A fork slides a 40 mm round workpiece off a belt onto this part, where probes reach it from below. Datum is the workpiece's working axis, x right, y back.

- Belt: rear edge at y = -65.5, surface 7.6 mm above the supporting angle. Its guide rail fills y = -59 to -50.5, but is open from x = -32 to 33.
- Angle, underneath: M4 threads at (24, 13) and (36, 26). It is screwed to a column, whose face stands at x = 47, from y = 3 to 33.
- Air cylinder, on top: M4 threads at x = -49 and -38, y = -37.5 and 118.5.
- Two side guides, on top: M3 threads at x = ±25.5, y = -32 and -2.
- Probe unit, underneath: two M4 screws at (-44, 5) and (-44, 21), 3 mm dowels at (-44, -2) and (-44, 28). Its head, 34 × 10 mm, rises at (0, 13).
- Roller holder, underneath: M3 screws at (-21.5, 42) and (-14.5, 42); its nose fills x = -25 to -11 and y = 17 to 35, and carries a 16 mm roller on (-18, 21), which starts 7 mm above the angle.
- Sensor post, 12 mm, at (36.5, -41).

The cylinder pulls with 47 N. Make 100 a year.

Air cylinder, guides, probes and roller holder are all fastened to one flat plate, so its holes set their alignment. It is cut by laser from 8 mm 5052 plate; the holes are then drilled, tapped and reamed in a jig, and the deck is anodised.

At 8 mm the surface lies 0.4 mm above the belt. The workpiece steps down on its way back and meets no edge. On its way in it climbs a 1 mm lead-in milled along the front. The front edge is at y = -59.5, which leaves 6 mm to the belt for the 40 mm workpiece to bridge.

One window, from x = -27 to 19 and back to y = 36, passes both the probe head and the roller's nose. The angle's screws are countersunk on top. They alone set the deck's place, so its right edge ends at x = 46.5, 0.5 mm short of the column. With no gap, an edge cut slightly long would meet the column and keep these screws from seating. The dowels are pressed into reamed 3 mm holes, so the probe unit returns to the same place. A lug round the post's hole takes an M3 set screw from the side.

The part in CadQuery (millimetres):

```python
"""Deck. Origin under the workpiece's working place."""

import math
import cadquery as cq

FREE = {2: 2.4, 3: 3.4, 4: 4.5, 5: 5.5, 8: 9}  # ISO 273 clearance holes
SUNK = 2.24  # ISO 10642 head over thread diameter
BELT_AT = (172, 380)
POST_D = 12
COLUMN_AT = (172, 478)
COLUMN = 30
COLUMN_X = COLUMN_AT[0] - COLUMN / 2
COLUMN_GAP = 0.5  # keeps the deck's edge off the column, so that the countersunk screws seat
ANGLE_TOP = [(-23, -5), (-11, 8)]
WORK_AT = (110, 460)
WORK_D = 40
STROKE = WORK_AT[1] - BELT_AT[1]
DECK_T = 8
GUIDE_W = 9
GUIDE_FROM = 401
GUIDE_SCREWS = (27, 57)
DECK_FRONT, DECK_LEAD = GUIDE_FROM - WORK_AT[1] - 0.5, 1
PICKUP_AT, POST_WALL = (146.5, 419), 4.5
SLIDE_AT = (79, 415)
SLIDE_CAP = 15
SLIDE_W = 24
BUFFER_L = 8
CARRIAGE_L = 45
SLIDE_L = 2 * (SLIDE_CAP + BUFFER_L) + CARRIAGE_L + STROKE
SLIDE_FEET = [(x, y) for x in (-18, -7) for y in (SLIDE_CAP / 2, SLIDE_L - SLIDE_CAP / 2)]
POCKET_PLAY = 0.5
SEATED = (WORK_AT[0], WORK_AT[1] - POCKET_PLAY)  # the workpiece's axis when it lies on the holder's roller and on one that the fork carries
BACKING_ANGLE = 130
BACKING_D = 16
ROLLER_BLOCK_SCREWS = [(-3.5, 21), (3.5, 21)]
PLUG_AT = (110, 473)
PLUG_HANG, PLUG_PINS = [(-44, -8), (-44, 8)], [(-44, -15), (-44, 15)]
PLUG_PIN = 3


def polar(r, angle, about=(0, 0)):
    return about[0] + r * math.cos(math.radians(angle)), about[1] + r * math.sin(math.radians(angle))


def outline(*corners):
    """A closed wire through square corners (x, y, radius)."""
    arcs = []
    for k, (x, y, r) in enumerate(corners):
        p = cq.Vector(x, y)
        a = (cq.Vector(*corners[k - 1][:2]) - p).normalized()
        b = (cq.Vector(*corners[(k + 1) % len(corners)][:2]) - p).normalized()
        arcs.append((p + a * r, p + (a + b) * (r * (1 - math.sqrt(0.5))), p + b * r))
    wire = cq.Workplane("XY").moveTo(arcs[-1][2].x, arcs[-1][2].y)
    for start, middle, end in arcs:
        wire = wire.lineTo(start.x, start.y).threePointArc((middle.x, middle.y), (end.x, end.y))
    return wire.close()


def from_work(x, y):
    return x - WORK_AT[0], y - WORK_AT[1]


def moved(points, by):
    return [(x + by[0], y + by[1]) for x, y in points]


BACKING_AT = polar((WORK_D + BACKING_D) / 2, BACKING_ANGLE, SEATED)
GUIDE_X = WORK_D / 2 + 1 + GUIDE_W
DECK_SCREWS = moved(ANGLE_TOP, from_work(COLUMN_X, COLUMN_AT[1]))
GUIDE_HOLES = [(side * (GUIDE_X - GUIDE_W / 2), GUIDE_FROM + y - WORK_AT[1]) for side in (-1, 1) for y in GUIDE_SCREWS]

front, left, back, right = DECK_FRONT, SLIDE_AT[0] - SLIDE_W - WORK_AT[0], SLIDE_AT[1] + SLIDE_L - WORK_AT[1], COLUMN_X - COLUMN_GAP - WORK_AT[0]
pickup = from_work(*PICKUP_AT)
lug = pickup[0] + POST_D / 2 + POST_WALL

deck = outline(
    (-GUIDE_X - 1, front, 1), (GUIDE_X, front, 1), (GUIDE_X, -49.5, 1), (lug, -49.5, 6), (lug, -32, 6), (GUIDE_X + 2, -32, 2),
    (GUIDE_X + 2, 18, 2), (right, 18, 1), (right, 35, 1), (GUIDE_X, 35, 2), (GUIDE_X, 49, 3),
    (-GUIDE_X, 49, 4), (-GUIDE_X, back, 2), (left, back, 2), (left, -47, 2), (-GUIDE_X - 1, -47, 1),
).extrude(DECK_T)
window = outline((-27, 12, 2), (-19, 12, 1), (-19, 6, 2), (19, 6, 2), (19, 36, 2), (-27, 36, 2)).extrude(DECK_T)
# lead-in from the belt
lead = (
    cq.Workplane("YZ")
    .polyline([(front, DECK_T - DECK_LEAD), (front + DECK_LEAD, DECK_T), (front, DECK_T)])
    .close()
    .extrude(2 * GUIDE_X, both=True)
)
deck = deck.cut(window).cut(lead)

deck = (
    deck.faces(">Z").workplane(origin=(0, 0, 0))
    .pushPoints(DECK_SCREWS).cskHole(FREE[4], SUNK * 4, 90)
    .pushPoints(moved(SLIDE_FEET, from_work(*SLIDE_AT))).hole(FREE[4])
    .pushPoints(GUIDE_HOLES).hole(FREE[3])
    .pushPoints(moved(PLUG_HANG, from_work(*PLUG_AT))).hole(4)
    .pushPoints(moved(PLUG_PINS, from_work(*PLUG_AT))).hole(PLUG_PIN)
    .pushPoints(moved(ROLLER_BLOCK_SCREWS, from_work(*BACKING_AT))).hole(3)
    .pushPoints([pickup]).hole(POST_D)
)
post_screw = cq.Workplane("YZ", origin=(*pickup, DECK_T / 2)).circle(3 / 2).extrude(POST_D / 2 + POST_WALL)

result = deck.cut(post_screw)
```
